- Burns 5.7 kW of LPG evenly under a grate 310 mm wide and 453 mm deep.
- Datum: centre of the gas valve's collar face; y to the rear, z up.
- Valve: a spigot 22.8 mm across runs to y = 13, then a cone; the jet's tip is at y = 23.5.
- A sleeve 36 mm long, with a 26 mm bore, slides on the burner to set the air. It must be able to uncover the air openings fully.
- Fire wall at y = 44, with a 46 mm hole. Rear wall at y = 468.
- A foot holds the burner to a rail at y = 372; the valve end is free to slide. Hot parts reach 450 °C.
- A disc 25.4 mm across and 1.2 mm thick is welded gas-tight over the tube's far end, at x = -19, y = 111.
- Spark wire: 1.5 mm thick, ending at x = 36, y = 129, with its underside at z = 16.7; it needs a 3.2 to 6.3 mm gap to the burner.
- For cleaning, it slides back 46 mm and lifts through an opening 224 mm wide.
- 4,000 a year.

A loop carries flame to both halves of the grate with one valve. It is bent from 25.4 x 1 mm stainless 304 tube, whose 23.4 mm bore slips over the spigot. The legs lie at x = ±65, so the loop is 155 mm wide and lifts through the opening.

All bends have a 65 mm radius, so one bending tool does them. The mouth starts at y = 3: from there to the rail the tube grows at most 369 x 18e-6 x 430 = 2.9 mm.

The neck is straight for 62 mm. Two 19 mm air holes, above and below, sit round the jet's tip, and the sleeve can slide back clear of them. It then runs 29.5 + 36 - 62 = 3.5 mm on to the bend, where the tube strays 0.1 mm from straight; the sleeve has 0.6 mm of play. The neck then swings right at 44 degrees and passes under the spark tip with a gap of about 4 mm.

Ninety ports of 2.4 mm, 7.5 mm apart, run along the top. They share the heat at 5,700 / 407 = 14 W/mm². They are drilled after bending, so that the bends don't distort them.

CAD program (FreeCAD, mm):

```python
"""Burner. The origin is the centre of its mouth, at y = 3 from the valve's collar face."""

from math import cos, radians, sin
import FreeCAD as App
import Part
from FreeCAD import Vector

FRONT = -296
SHEET = 1.2
VALVE_Y = FRONT + SHEET
VALVE_COLLAR = 55
MOUTH_GAP = 3
BURNER_D, BURNER_WALL, BURNER_R, MOUTH_Y, LOOP_Y = 25.4, 1, 65, VALVE_Y + VALVE_COLLAR + MOUTH_GAP, 95
NECK_L, SPLAY, TAIL_L, PORT_D, PORT_FIRST, PORT_PITCH = 62, 44, 40, 2.4, 115, 7.5
SPLAY_L = BURNER_R * (2 * cos(radians(SPLAY)) - 1) / sin(radians(SPLAY))
LEG_L = LOOP_Y - MOUTH_Y - NECK_L - 2 * BURNER_R * sin(radians(SPLAY)) - SPLAY_L * cos(radians(SPLAY))
BURNER_WAY = [(NECK_L, -SPLAY), (SPLAY_L, SPLAY), (LEG_L, 180), (LEG_L, SPLAY), (TAIL_L, 0)]  # feed, bend
AIR_D = 19
AIR_AT = 20


def polar(length, angle):
    return Vector(length * cos(radians(angle)), length * sin(radians(angle)), 0)


def burner_path():
    """The burner's centre line, from its mouth."""
    edges, point, heading = [], Vector(0, 0, 0), 90
    for feed, bend in BURNER_WAY:
        start, point = point, point + polar(feed, heading)
        edges.append(Part.makeLine(start, point))
        if bend:
            half_chord = 2 * BURNER_R * sin(radians(abs(bend) / 4))
            chord = 2 * BURNER_R * sin(radians(abs(bend) / 2))
            middle = point + polar(half_chord, heading + bend / 4)
            end = point + polar(chord, heading + bend / 2)
            edges.append(Part.Arc(point, middle, end).toShape())
            point = end
            heading += bend
    return Part.Wire(edges)


def burner_ports():
    path = burner_path()
    points = []
    for k in range(int((path.Length - PORT_FIRST) / PORT_PITCH)):
        along = PORT_FIRST + k * PORT_PITCH
        for edge in path.OrderedEdges:
            if along <= edge.Length:
                break
            along -= edge.Length
        points.append(edge.valueAt(edge.getParameterByLength(along)))
    return points


def sweep(radius):
    circle = Part.makeCircle(radius).rotated(Vector(0, 0, 0), Vector(1, 0, 0), 90)
    return burner_path().makePipeShell([Part.Wire(circle)], True, False)


burner = sweep(BURNER_D / 2).cut(sweep(BURNER_D / 2 - BURNER_WALL))
ports = [Part.makeCylinder(PORT_D / 2, BURNER_D, point) for point in burner_ports()]
air = Part.makeCylinder(AIR_D / 2, 2 * BURNER_D, Vector(0, AIR_AT, -BURNER_D))

result = burner.cut(ports).cut(air)
Part.show(result)
```
